Fixed half of a watertight wall junction box, 50,000 a year. Measured from the centre of the wall face, two 5 mm screws hold it at 105 mm centres. It encloses a soldered brass frame: a floor plate with its top 8.7 mm up, inserts reaching down to 1.4 mm, and four M20 bushes at 45 degrees to the screw line, axes 19.8 mm up, with 22.2 mm square heads 33.6 to 36.6 mm out and barrels ending at 42 mm. At each bush a gland (27 mm across flats) or a plug (22 mm stop, 25.5 mm washer) must seal. A 93 mm lid with an 87 x 1.5 thread stops 8.5 mm below the top face and presses a 2.5 mm O-ring, 81.5 mm mean diameter, on it. Each bush sees 300 N outward and 3 N m, in salt water, at -50 to +100 °C.

The shell has to grip a rigid metal frame without cracking, so I use low-shrink BMC, compression moulded round it. Resin covers each bush's end by 1.2 mm, leaving a 20.3 mm hole; glands and plugs then seal on unbroken resin 43.2 mm out. The seats are 31.5 mm across, because a 27 mm hexagon measures 31.2 mm over its corners. They reach 35.6 mm up, so the lid's shoulder goes at 37.5 mm and the rim at 46 mm.

The rim runs from 80 to 84.5 mm diameter, with the O-ring on its flat. The neck's thread is 0.4 mm under 87 mm for free running and leaves 2.4 mm of wall at its root. Inside, pads 35.3 mm from the centre close on the sides of the bush heads and help to stop them turning. Pads and slots open upward, and their inward faces have 0.6 degrees of draft, so one core forms them. The two lugs are 6 mm thick with 6 mm holes.

The model, in CadQuery:

```python
"""Body."""

from math import ceil, radians, sin, tan
import cadquery as cq

DRAFT, CORE_DRAFT = 1, 0.6
BODY_D, BORE_D, RIM_D = 93.5, 80, 84.5
SHOULDER_Z, RIM_Z = 37.5, 46
FLOOR = 7.9
SHOULDER_R, EDGE_R = 1.2, 0.4
NECK_D, NECK_PITCH, NECK_DEPTH, NECK_PLAIN = 87, 1.5, 0.9, 1.2
NECK_PLAY = 0.4  # off the neck's diameters, so that the moulded lid runs freely
OVER_LUGS, LUG_T, LUG_TIP_R, LUG_ANGLE, LUG_BLEND = 120, 6, 6, 46, 1.5
FIXING_CENTRES, FIXING_D = 105, 6  # for two 5 mm wall screws
ENTRIES, FIRST_ENTRY = 4, 45
SEAT_AT, SEAT_D, SEAT_FLARE, SEAT_R = 43.2, 31.5, 2, 0.5  # takes a gland's hexagon of up to 27 across flats
MOUTH_D, LIP = 20.3, 1.2  # an M20 gland hole: the seat covers the bush's end, so an O-ring or washer seals on unbroken resin
PAD_AT, PAD_TOP, PAD_R = 35.3, 31.5, 4  # the pads close on the sides of each bush head without a gap
SLOT_AT, LEDGE_TOP, LEDGE_R = 37.3, 33.5, 1
BUSH_SQUARE, BUSH_CORNERS_D, BUSH_HEAD, CORNER_H = 22.2, 29, 3, 2
BARREL_D, BARREL_LEAD = 22.1, 0.3  # its knurl, 22.3 over the crests, is drawn plain
PLATE_D, PLATE_FLAT, EAR_AT = 78.6, 35, 36.6
PLATE_T, BEND_R, EAR_W, EAR_HOLE_D, EAR_WINDOW, WINDOW_AT = 0.8, 0.7, 25.2, 22.4, 20.4, 34.8
INSERT_CIRCLE = 60
COLLAR_D = 5.5
COLLAR_H = 0.7
INSERT_D, INSERT_L, INSERT_BREAK, WAIST_D, WAIST_W = 7, 6.5, 0.5, 6, 1.5
SOLDER_GAP = 0.08
PLATE_Z = FLOOR + PLATE_T
ENTRY_Z = PLATE_Z + BUSH_SQUARE / 2
BARREL_L = SEAT_AT - LIP - EAR_AT
PLATE_HOLE_D = COLLAR_D + 2 * SOLDER_GAP
THREAD_TOP = RIM_Z - NECK_PLAIN


def lean(height, angle=DRAFT):
    """How far a face at that angle runs out over that height."""
    return height * tan(radians(angle))


def entry(at):
    """A workplane on the axis of an entry that faces +x, with z pointing out of the box."""
    return cq.Workplane("YZ", origin=(at, 0, ENTRY_Z))


def at_entries(part):
    """Copies of a part that was made for an entry on +x, one at each entry."""
    shape = part.val()
    return cq.Workplane().polarArray(0, FIRST_ENTRY, 360, ENTRIES).eachpoint(lambda loc: shape.moved(loc))


def insert_places():
    return cq.Workplane().polarArray(INSERT_CIRCLE / 2, 0, 360, ENTRIES)


def make_neck():
    """The sealing rim and the neck, with the right-hand 60 degree thread that the lid screws on."""
    crest, rim = (NECK_D - NECK_PLAY) / 2, RIM_D / 2
    start, over = SHOULDER_Z - NECK_PITCH, 0.05
    mouth = NECK_PITCH * 7 / 16 + lean(over, 30)
    root = NECK_PITCH * 7 / 16 - lean(NECK_DEPTH, 30)
    groove = (
        cq.Workplane("XZ")
        .polyline([
            (crest + over, start - mouth),
            (crest + over, start + mouth),
            (crest - NECK_DEPTH, start + root),
            (crest - NECK_DEPTH, start - root),
        ])
        .close()
        .sweep(cq.Wire.makeHelix(NECK_PITCH, NECK_PITCH, crest, cq.Vector(0, 0, start)), isFrenet=True)
    )
    neck = (
        cq.Workplane("XZ")
        .polyline([(0, SHOULDER_Z), (crest, SHOULDER_Z), (crest, THREAD_TOP - NECK_DEPTH), (rim, THREAD_TOP), (rim, RIM_Z), (0, RIM_Z)])
        .close()
        .revolve(360, (0, 0, 0), (0, 1, 0))
        .faces(">Z").edges().fillet(EDGE_R)
    )
    for turn in range(ceil((THREAD_TOP - start) / NECK_PITCH)):
        neck = neck.cut(groove.translate((0, 0, turn * NECK_PITCH)))
    return neck


def make_room():
    """The room above the plate: the bore, less four pads that hold the bush heads, each with a slot and a ledge over the head."""
    slot_z = PLATE_Z + BUSH_SQUARE - CORNER_H
    slot = cq.Workplane(origin=(0, 0, slot_z)).box(2 * BORE_D, BUSH_SQUARE, RIM_Z, centered=(True, True, False))
    ledge = (
        cq.Workplane("XZ")
        .polyline([(SLOT_AT, slot_z), (BORE_D, slot_z), (BORE_D, LEDGE_TOP), (SLOT_AT + lean(LEDGE_TOP - slot_z, CORE_DRAFT), LEDGE_TOP)])
        .close()
        .extrude(BUSH_SQUARE, both=True)
        .faces(">Z").edges("<X").fillet(LEDGE_R)
    )
    pad = (
        cq.Workplane("XZ")
        .polyline([(PAD_AT, PLATE_Z), (BORE_D, PLATE_Z), (BORE_D, PAD_TOP), (PAD_AT + lean(PAD_TOP - PLATE_Z, CORE_DRAFT), PAD_TOP)])
        .close()
        .extrude(BUSH_SQUARE, both=True)
        .faces(">Z").edges("<X").fillet(PAD_R)
        .cut(slot)
        .union(ledge)
    )
    height = RIM_Z - PLATE_Z
    bore = cq.Solid.makeCone(BORE_D / 2 - lean(height, CORE_DRAFT), BORE_D / 2, height, cq.Vector(0, 0, PLATE_Z))
    return cq.Workplane(obj=bore).cut(at_entries(pad))


def make_outside():
    """The body before it is hollowed: lugs, wall, gland seats with their mouths, and neck."""
    r, foot = BODY_D / 2, BODY_D / 2 - lean(LUG_T)
    point = OVER_LUGS / 2 + LUG_TIP_R * (1 / sin(radians(LUG_ANGLE)) - 1)
    root = lean(point - PAD_AT, LUG_ANGLE)
    outline = (
        cq.Sketch()
        .polygon([(point, 0), (PAD_AT, root), (-PAD_AT, root), (-point, 0), (-PAD_AT, -root), (PAD_AT, -root), (point, 0)])
        .vertices("<X or >X")
        .fillet(LUG_TIP_R)
    )
    lug_tops = (
        cq.Workplane("XZ")
        .polyline([(0, 0), (point, 0), (point, LUG_T - lean(point - foot)), (foot, LUG_T), (foot - 0.5, 2 * LUG_T), (0, 2 * LUG_T)])
        .close()
        .revolve(360, (0, 0, 0), (0, 1, 0))
        .edges(cq.selectors.NearestToPointSelector((0, 0, LUG_T)))
        .fillet(LUG_BLEND)
    )
    lugs = cq.Workplane().placeSketch(outline).extrude(2 * LUG_T, taper=DRAFT).intersect(lug_tops)
    wall = (
        cq.Workplane("XZ")
        .polyline([(0, 0), (r, 0), (r - lean(SHOULDER_Z), SHOULDER_Z), (0, SHOULDER_Z)])
        .close()
        .revolve(360, (0, 0, 0), (0, 1, 0))
        .faces(">Z").edges().fillet(SHOULDER_R)
    )
    depth = r - SEAT_AT
    seat = (
        cq.Workplane("XY", origin=(SEAT_AT, 0, ENTRY_Z))
        .polyline([(0, 0), (0, SEAT_D / 2), (depth, SEAT_D / 2 + lean(depth, SEAT_FLARE)), (depth, 0)])
        .close()
        .revolve(360, (0, 0, 0), (1, 0, 0))
    )
    mouth = entry(SEAT_AT).circle(MOUTH_D / 2).extrude(LIP, both=True)
    return (
        lugs.union(wall)
        .cut(at_entries(seat))
        # the seats' rims: the only free curves that reach above the lugs
        .edges().filter(lambda e: e.geomType() == "BSPLINE" and e.BoundingBox().zmax > 2 * LUG_T)
        .fillet(SEAT_R)
        .cut(at_entries(mouth))
        .union(make_neck())
    )


def make_fixing_holes():
    hole = cq.Solid.makeCone(FIXING_D / 2 + lean(LUG_T), FIXING_D / 2, LUG_T)
    return cq.Workplane().rarray(FIXING_CENTRES, 1, 2, 1).eachpoint(lambda loc: hole.moved(loc))


def make_metalwork():
    """What the resin flows round: plate, bushes, inserts and their solder, with the bores shut by the tool's pins."""
    insert_shape = make_insert_outside().val()
    floor = (
        make_earth_plate()
        .union(insert_places().eachpoint(lambda loc: insert_shape.moved(loc)))
        .union(insert_places().circle(PLATE_HOLE_D / 2).extrude(PLATE_T))
        .translate((0, 0, FLOOR))
    )
    # solder fillets fill the head's lower corners
    solder = entry(EAR_AT).center(0, (CORNER_H - BUSH_SQUARE) / 2).rect(BUSH_SQUARE, CORNER_H).extrude(-BUSH_HEAD)
    bush = (
        make_bush_outside()
        .union(entry(EAR_AT).circle(EAR_HOLE_D / 2).extrude(PLATE_T))
        .union(solder)
    )
    return floor.union(at_entries(bush))


def make_earth_plate():
    """A floor disc with an ear round each bush, behind its head; a window through each bend lets the head stand flat on the floor."""
    axis_z, heel = ENTRY_Z - FLOOR, EAR_AT + PLATE_T
    ear_outline = (
        cq.Workplane("YZ")
        .moveTo(-EAR_W / 2, 0)
        .lineTo(EAR_W / 2, 0)
        .lineTo(EAR_W / 2, axis_z)
        .threePointArc((0, axis_z + EAR_W / 2), (-EAR_W / 2, axis_z))
        .close()
        .extrude(BORE_D)
    )
    ear = (
        cq.Workplane("XZ")
        .polyline([(PLATE_FLAT, 0), (heel, 0), (heel, RIM_Z), (EAR_AT, RIM_Z), (EAR_AT, PLATE_T), (PLATE_FLAT, PLATE_T)])
        .close()
        .extrude(EAR_W / 2, both=True)
        .edges(cq.selectors.NearestToPointSelector((EAR_AT, 0, PLATE_T))).fillet(BEND_R)
        .edges(cq.selectors.NearestToPointSelector((heel, 0, 0))).fillet(BEND_R + PLATE_T)
        .intersect(ear_outline)
    )
    window = (
        cq.Workplane("YZ", origin=(WINDOW_AT, 0, axis_z / 2))
        .rect(EAR_WINDOW, axis_z)
        .extrude(BORE_D)
        .union(cq.Workplane("YZ", origin=(WINDOW_AT, 0, axis_z)).circle(EAR_HOLE_D / 2).extrude(BORE_D))
    )
    flats = (
        cq.Workplane()
        .rect(2 * PLATE_FLAT, 2 * PLATE_FLAT)
        .extrude(PLATE_T)
        .rotate((0, 0, 0), (0, 0, 1), FIRST_ENTRY)
    )
    return (
        cq.Workplane()
        .circle(PLATE_D / 2)
        .extrude(PLATE_T)
        .intersect(flats)
        .cut(insert_places().circle(PLATE_HOLE_D / 2).extrude(PLATE_T))
        .union(at_entries(ear))
        .cut(at_entries(window))
    )


def make_bush_outside():
    """The resin takes a gland's torque from the square head and the knurl."""
    barrel = entry(EAR_AT).circle(BARREL_D / 2).extrude(BARREL_L).faces(">X").edges().chamfer(BARREL_LEAD)
    return (
        entry(EAR_AT)
        .rect(BUSH_SQUARE, BUSH_SQUARE)
        .extrude(-BUSH_HEAD)
        .intersect(entry(EAR_AT).circle(BUSH_CORNERS_D / 2).extrude(-BUSH_HEAD))
        .union(barrel)
    )


def make_insert_outside():
    """The origin is under the collar, against the plate's underside. The resin keys into the waist and the knurl, which is drawn plain."""
    waist = (
        cq.Workplane(origin=(0, 0, -(INSERT_L + WAIST_W) / 2))
        .circle(INSERT_D / 2)
        .circle(WAIST_D / 2)
        .extrude(WAIST_W)
    )
    return (
        cq.Workplane()
        .circle(INSERT_D / 2)
        .extrude(-INSERT_L)
        .faces("<Z").edges().chamfer(INSERT_BREAK)
        .cut(waist)
        .union(cq.Workplane().circle(COLLAR_D / 2).extrude(COLLAR_H))
    )


result = (
    make_outside()
    .cut(make_room())
    .cut(make_fixing_holes())
    .cut(make_metalwork())
)
```
